On the side of a robot's connection box, a small housing takes the main plugs and gives room for wiring. It is welded to a wall 246 mm high and 119 mm deep, round a lead seal of 144 × 32 mm, and its outer end must open for service. One long face carries a motor socket (cut-out 65 × 35 mm, four M4 screws at 83 × 32 mm, flange 93 × 43.4 mm, 12 mm deep inside) and a data socket with an M20 × 1.5 thread and a 24 mm hexagon. Inside go an earth bar and a terminal block, each 62 × 12 × 10 mm with two M4 threads 54 mm apart, worked from the open end. Splashed coolant; 800 a year.

Rectangular tube already has four closed walls, so a sawn length would need welding only at its ends. But 220 × 45 × 4 mm is not a stock size, and 800 pieces of 68 mm use only 54 m a year, too little to have it rolled. So I fold two channels from 4 mm sheet in S235, with 5 mm inside the bends, and weld them tight along the middle of both narrow walls. Their flanges are 22.5 mm high, and a 25 mm die needs about 18 mm. Window, holes and threads are cut after welding, since the outermost holes lie only 4 mm from a bend. The corners measure 9 mm outside, and I ask the designer of the frame, gasket and cap at the open end for the same.

The 4 mm wall is thick enough to tap. It gives the M4 socket screws more than five turns and the M20 × 1.5 thread more than two, so no nuts are needed behind the motor socket. Its window and the data thread share one face, 77 mm apart between centres.

Earth bar and terminal block hang on the opposite wall, 68 mm to each side of the middle, by two 4.5 mm holes each. Toothed washers under the screw heads bite through the paint and earth the housing, and the screws are set in sealant, or coolant would seep in through the holes. Bar and block lie 6 mm below the open end, where a screwdriver reaches them, and end 2 mm short of the bends. The housing is 37 mm deep inside. The socket takes 8 mm of that beyond its wall and the bars 12 mm, which leaves 17 mm between them for the cores.

The part in FreeCAD (millimetres):

```python
"""Plug box. It is welded on at z = 0 and opens at the other end; x points up the connection box's wall."""

import FreeCAD as App
import Part
from FreeCAD import Vector

CLEAR = {3: 3.4, 4: 4.5, 5: 5.5, 6: 6.6, 8: 9, 10: 11, 12: 13.5, 20: 22}
Y = Vector(0, 1, 0)
Z = Vector(0, 0, 1)


def rounded_box(length, width, height, corner, along, r):
    """A box from its low corner, with the four edges along one axis rounded."""
    block = Part.makeBox(length, width, height, corner)
    edges = [e for e in block.Edges if abs(e.tangentAt(e.FirstParameter).dot(along)) > 0.99]
    return block.makeFillet(r, edges)


def holes(spots, out, d, depth):
    """Through holes from mouths at spots."""
    # 1 mm over at both ends
    return [Part.makeCylinder(d / 2, depth + 2, spot + out * 1, out * -1) for spot in spots]


PLUG_BOX = dict(w=220, h=45, wall=4, r=9)  # two channels folded from sheet, 5 inside the bends, welded along the middle of both narrow walls
PLUG_BOX_LONG = 68


def box_tube(tube, length):
    """The two channels, welded to a rectangular tube along z, its width along x."""
    w, h, wall, r = tube["w"], tube["h"], tube["wall"], tube["r"]
    outside = rounded_box(w, h, length, Vector(-w / 2, -h / 2, 0), Z, r)
    inside = rounded_box(w - 2 * wall, h - 2 * wall, length + 2, Vector(-w / 2 + wall, -h / 2 + wall, -1), Z, r - wall)
    return outside.cut(inside)


MOTOR_SOCKET_AT, DATA_SOCKET_AT = Vector(-20, -PLUG_BOX["h"] / 2, 37.5), Vector(57, -PLUG_BOX["h"] / 2, 37.5)
MOTOR_SOCKET_SCREWS = [(x, y) for x in (-41.5, 41.5) for y in (-16, 16)]  # size 10B: holes 83 x 32, cut-out 65 x 35
EARTH_BAR = (62, 12, 8)
EARTH_BAR_SCREWS = (-27, 27)
EARTH_BAR_AT, BRAKE_BLOCK_AT = (Vector(way * 68, PLUG_BOX["h"] / 2 - PLUG_BOX["wall"] - EARTH_BAR[1] / 2, 52) for way in (1, -1))
BAR_THREADS = [Vector(x, EARTH_BAR[1] / 2, EARTH_BAR[2] / 2) for x in EARTH_BAR_SCREWS]
PLUG_BOX_CUTS = dict(
    # motor socket window
    window=[rounded_box(65, 6, 35, MOTOR_SOCKET_AT + Vector(-32.5, -1, -17.5), Y, 4.5)],
    # screws of earth bar and brake terminals
    bars=holes([at + spot + Y * PLUG_BOX["wall"] for at in (EARTH_BAR_AT, BRAKE_BLOCK_AT) for spot in BAR_THREADS], Y, CLEAR[4], PLUG_BOX["wall"]),
    # motor socket screws
    screws=holes([MOTOR_SOCKET_AT + Vector(x, 0, z) for x, z in MOTOR_SOCKET_SCREWS], Y * -1, 4, PLUG_BOX["wall"]),
    # data socket
    data=holes([DATA_SOCKET_AT], Y * -1, 20, PLUG_BOX["wall"]),
)

box = box_tube(PLUG_BOX, PLUG_BOX_LONG)
for cutters in PLUG_BOX_CUTS.values():
    box = box.cut(cutters)

result = box.removeSplitter()
Part.show(result)
```
